The moving bed of a peristaltic head: it presses a tube (9.6 outside, walls 2.4) on three rollers and lifts 16 to free it. Datum: rotor axis (x, z), head's front face (y back); mm.

- Rollers run at radius 23, y 20 to 39, between discs 43 across. The tube pushes back with 40 N.
- Camshaft 9 across at z 33, y 18 to 42.8, turning in this part; its crank sweeps radius 12 behind y 39.8.
- Lever: 6 rod on the camshaft at y 24. Shut, it points right, 3.5° upward; open, it has turned 180° over the top. This part stops it at both ends.
- Base: face at y 43, upright grooves 3.2 wide, 2 deep at x ±20 from z 12 up. Two 2.9 screws at (±29, 8.5) hold flanged bushes.
- Front cover below: arc R105 about z −96, 3 thick; behind that its top slopes at 45° from z 2 at y 3 to z −13 at y 18. Its bearing boss and ribs stand inside this part, up to radius 23 and back to y 15.5.
- Shut, nothing above z 51.

Ethanol wipes. 2,000 a year.

The bed's radius is 26.75 mm, 3.75 outside the rollers' track. The tube lifts the block a further 0.1 mm through the play of camshaft, link and slides, so its 4.8 mm of wall is squeezed to 3.85, by 20%. The arc covers 125 degrees, because rollers 120 degrees apart must overlap, and 2.5 mm lips on both sides keep the tube on the rollers. The rear lip is missing over the middle 27 mm, where the crank needs the room.

The gap has to hold under 40 N, so I mould the block in PPS with 40% glass. Solid, it would sink and warp. Two channels cut across it from above leave webs of 3, 3 and 4.5 mm over a 3 mm bed. Under the camshaft its bore cuts 1.25 mm into the bed's back and leaves 1.75 mm, but there the steel shaft backs the bed against the tube. The front channel is the lever's path, and ribs in it at x ±20 are cut to the rod's slope, as stops for both ends.

The camshaft runs through all the webs in a bore that is reamed to 9 mm after moulding, since draft would make it loose at one end. Two 3 mm ribs on the back slide in the base's grooves, with bosses beside them for the bush screws. The hollow hood in front has a 0.5 mm recess for a label and a small window in its crown.

CAD program (FreeCAD, mm):

```python
"""Compression block."""

import FreeCAD as App
import Part
from FreeCAD import Vector
from math import atan2, cos, radians, sin, sqrt, tan

DEEP_DRAFT = 0.6
HEAD_DEPTH = 60
HALF, CROWN, BELLY, WAIST = 40, 44.5, -38.5, -13
CROWN_R, SHOULDER_R, EDGE_R, WALL, PLAY = 58, 16, 2.5, 3, 0.2
SEAM_Z, SEAM_R, TRAY_D, SLIT_Z = 9, 105, 18, 2  # the seam follows the label's lower edge
HOOD_D = 17.5
CHANNEL = (20.5, 27.5)
GROOVE = (30.5, 34.5)
BLOCK_D = 39
BASE_D = 43
FRONT_PORT = (6, 13)
PORT_W = 5
RECESS = 0.5
RECESS_IN = 4.5
PILOT = 2.4
GUIDE_X = 20
GUIDE_W = 3
GUIDE_DEEP = 2
GUIDE_Z = (13, 39)
SLIDES = [(-29, 8.5), (29, 8.5)]
SLIDE_PLAY = 0.07
GAP = 3.75
ROLLER_D = 12
ROLLER_PITCH = 17
TRACK_R = ROLLER_PITCH + ROLLER_D / 2
BED_R, BED_ARC, LEG_X, LIP, LIP_ARC = TRACK_R + GAP, 125, 36, 2.5, 110
DISC_T = 3
SPAN = (19.5, 39.5)
CAM_Z = 33
CAM_D = 9
THROW = 8
LEVER_TILT = 3.5  # the grip rises a little from the camshaft
ROD_D = 6
CAM_ENDS = (HOOD_D + 0.5, BASE_D - PLAY)

BACKWARD = Vector(0, 1, 0)
FORWARD = Vector(0, -1, 0)


def polygon(*points):
    """A closed outline through the points (x, z)."""
    return Part.makePolygon([Vector(x, 0, z) for x, z in (*points, points[0])])


def prism(outline, start, end):
    """An outline in x and z, drawn from y = start to y = end."""
    return Part.Face(outline.translated(Vector(0, start, 0))).extrude(Vector(0, end - start, 0))


def drafted_box(x, z, start, end, taper):
    """A box over the spans x and z, from y = start to y = end and narrowing on the way."""
    t = (end - start) * tan(radians(taper))
    return Part.makeWedge(x[0], start, z[0], z[0] + t, x[0] + t,
                          x[1], end, z[1], z[1] - t, x[1] - t)


def head_outline(inset=0):
    """The head's outline above the waist: drafted sides, round shoulders and the crown."""
    lean = (CROWN - WAIST) * tan(radians(DEEP_DRAFT))
    angle = atan2(lean, CROWN - WAIST + 1.5)
    out = Vector(cos(angle), 0, sin(angle))
    up = Vector(-sin(angle), 0, cos(angle))
    foot = Vector(HALF, 0, WAIST - 1.5)

    # the shoulder's centre, from the side and the crown that it touches
    centre = Vector(0, 0, CROWN - CROWN_R)
    reach = CROWN_R - SHOULDER_R
    run = (foot - centre).dot(out) - SHOULDER_R
    shoulder = centre + out * run + up * sqrt(reach ** 2 - run ** 2)
    ray = (shoulder - centre) * (1 / reach)
    middle = out + ray
    middle.normalize()

    r = SHOULDER_R - inset
    right = [foot - out * inset, shoulder + out * r, shoulder + middle * r, shoulder + ray * r]
    left = [Vector(-p.x, 0, p.z) for p in right]
    curves = [
        Part.LineSegment(left[0], right[0]),
        Part.LineSegment(right[0], right[1]),
        Part.Arc(right[1], right[2], right[3]),
        Part.Arc(right[3], Vector(0, 0, CROWN - inset), left[3]),
        Part.Arc(left[3], left[2], left[1]),
        Part.LineSegment(left[1], left[0]),
    ]
    return Part.Wire([c.toShape() for c in curves])


def tray_room(gap):
    """The front cover's share of the head's front: under the seam, and sloping down toward the tube."""
    points = [(-5, CROWN), (-5, 2 * BELLY), (TRAY_D, 2 * BELLY), (TRAY_D, SLIT_Z + WALL - TRAY_D + gap),
              (WALL + gap, SLIT_Z), (WALL + gap, CROWN), (-5, CROWN)]
    profile = Part.makePolygon([Vector(-2 * HALF, y, z) for y, z in points])
    room = Part.Face(profile).extrude(Vector(4 * HALF, 0, 0))
    below_seam = Part.makeCylinder(SEAM_R + gap, TRAY_D + 5, Vector(0, TRAY_D, SEAM_Z - SEAM_R), FORWARD)
    return room.common(below_seam)


def arch(radius, leg, arc=BED_ARC):
    """The bed's outline: an arc, its two tangents, and the legs."""
    half = radians(arc / 2)
    x, z = radius * sin(half), radius * cos(half)
    right = [(x, z), (leg - 0.15, z - (leg - 0.15 - x) * tan(half)), (leg + 0.05, WAIST - 1)]
    points = [Vector(u, 0, v) for u, v in right] + [Vector(-u, 0, v) for u, v in right[::-1]]
    edges = [Part.Arc(points[-1], Vector(0, 0, radius), points[0]).toShape()]
    edges += [Part.LineSegment(a, b).toShape() for a, b in zip(points, points[1:])]
    return Part.Wire(edges)


def slab(y0, y1, narrows):
    """A drafted slice of the head between two depths, narrowing upward (1) or downward (-1)."""
    lean = narrows * (CROWN - WAIST + 2) * tan(radians(DEEP_DRAFT)) / 2
    points = [(y0 - lean, WAIST - 1), (y1 + lean, WAIST - 1), (y1 - lean, CROWN + 1),
              (y0 + lean, CROWN + 1), (y0 - lean, WAIST - 1)]
    profile = Part.makePolygon([Vector(-HALF - 1, y, z) for y, z in points])
    return Part.Face(profile).extrude(Vector(2 * (HALF + 1), 0, 0))


def hood_room():
    return slab(WALL, HOOD_D, 1).common(prism(head_outline(WALL), 0, TRAY_D))


def bed_room():
    """The bed, with a lip at each end that keeps the tube on the rollers."""
    lips = prism(arch(BED_R - LIP, LEG_X, LIP_ARC), HOOD_D - 1, HEAD_DEPTH)
    return lips.fuse(prism(arch(BED_R, LEG_X), *SPAN))


def cross_ribs(top):
    """Two ribs that stand on the bed's back, at the guides."""
    low = (GUIDE_W + 0.2) / 2
    high = low - (top - 16) * tan(radians(DEEP_DRAFT))
    return [prism(polygon((x - low, 16), (x + low, 16), (x + high, top), (x - high, top)), 0, BLOCK_D)
            for x in (-GUIDE_X, GUIDE_X)]


def port(span):
    """A window in the head's crown."""
    window = drafted_box((-PORT_W / 2, PORT_W / 2), span, 0, WALL + 2, 2)
    window.Placement = App.Placement(Vector(0, 0, CROWN + 1), App.Rotation(Vector(1, 0, 0), -90))
    return window


back = prism(arch(BED_R + WALL, HALF - 2), 0, BLOCK_D)

# the lever lies on these, shut and open
lever = Part.makeBox(2 * HALF, BLOCK_D, HALF, Vector(-HALF, 0, -ROD_D / 2))
lever.rotate(Vector(0, 0, 0), FORWARD, LEVER_TILT)
lever.translate(Vector(0, 0, CAM_Z))
stops = [rib.cut(lever) for rib in cross_ribs(CROWN)] + [back]

web_h = CAM_Z - BED_R + 1
web_low = (CAM_D + 4.3) / 2
web_high = web_low - web_h * tan(radians(1))
ties = cross_ribs(CROWN + 2) + [
    Part.makeCylinder(CAM_D / 2 + 2, BLOCK_D, Vector(0, BLOCK_D, CAM_Z), FORWARD),
    prism(polygon((-web_low, CAM_Z - web_h), (web_low, CAM_Z - web_h), (web_high, CAM_Z), (-web_high, CAM_Z)),
          0, BLOCK_D),
    back,
]

# bears on the base, and leaves room for the crank
skirt_end = BASE_D - SLIDE_PLAY
narrowing = (skirt_end - BLOCK_D) * tan(radians(DEEP_DRAFT))
skirt = Part.makeLoft([
    arch(BED_R + WALL, HALF - 2).translated(Vector(0, BLOCK_D, 0)),
    arch(BED_R + WALL - narrowing, HALF - 2 - narrowing).translated(Vector(0, skirt_end, 0)),
], True, True)
skirt = skirt.cut(drafted_box((-THROW - 5.5, THROW + 5.5), (-CROWN, CROWN), BLOCK_D, skirt_end, -DEEP_DRAFT))

guides = [drafted_box((x - GUIDE_W / 2, x + GUIDE_W / 2), GUIDE_Z, BLOCK_D, BASE_D + GUIDE_DEEP - SLIDE_PLAY, DEEP_DRAFT)
          for x in (-GUIDE_X, GUIDE_X)]
bosses = [Part.makeCone(6.8 / 2, 7 / 2, skirt_end - BLOCK_D, Vector(x, skirt_end, z), FORWARD) for x, z in SLIDES]
# thrust face for the crank
thrust = Part.makeCylinder((CAM_D + 3) / 2, CAM_ENDS[1] - DISC_T - 0.1 - BLOCK_D, Vector(0, BLOCK_D, CAM_Z), BACKWARD)

block = prism(head_outline(), 0, BLOCK_D)
front_edges = [e for e in block.Edges if e.CenterOfMass.y < 0.01 and e.CenterOfMass.z > WAIST]
block = block.makeFillet(EDGE_R, front_edges)
block = block.multiFuse([skirt, *guides, *bosses, thrust]).removeSplitter()
block = block.cut(Part.makeBox(4 * HALF, 2 * HEAD_DEPTH, HALF, Vector(-2 * HALF, -HEAD_DEPTH, WAIST - HALF)))

for room in (hood_room(), tray_room(PLAY), bed_room()):
    block = block.cut(room)
for span, keep in ((CHANNEL, stops), (GROOVE, ties)):
    room = slab(*span, -1)
    for piece in keep:
        room = room.cut(piece)
    block = block.cut(room)
block = block.cut(prism(head_outline(RECESS_IN), 0, RECESS))
block = block.cut(Part.makeCylinder(CAM_D / 2, BASE_D - HOOD_D + 1, Vector(0, HOOD_D - 1, CAM_Z), BACKWARD))
for x, z in SLIDES:
    block = block.cut(Part.makeCylinder(PILOT / 2, BASE_D - GROOVE[1] + 1, Vector(x, GROOVE[1] - 1, z), BACKWARD))
block = block.cut(port(FRONT_PORT))

result = block.removeSplitter()
Part.show(result)
```
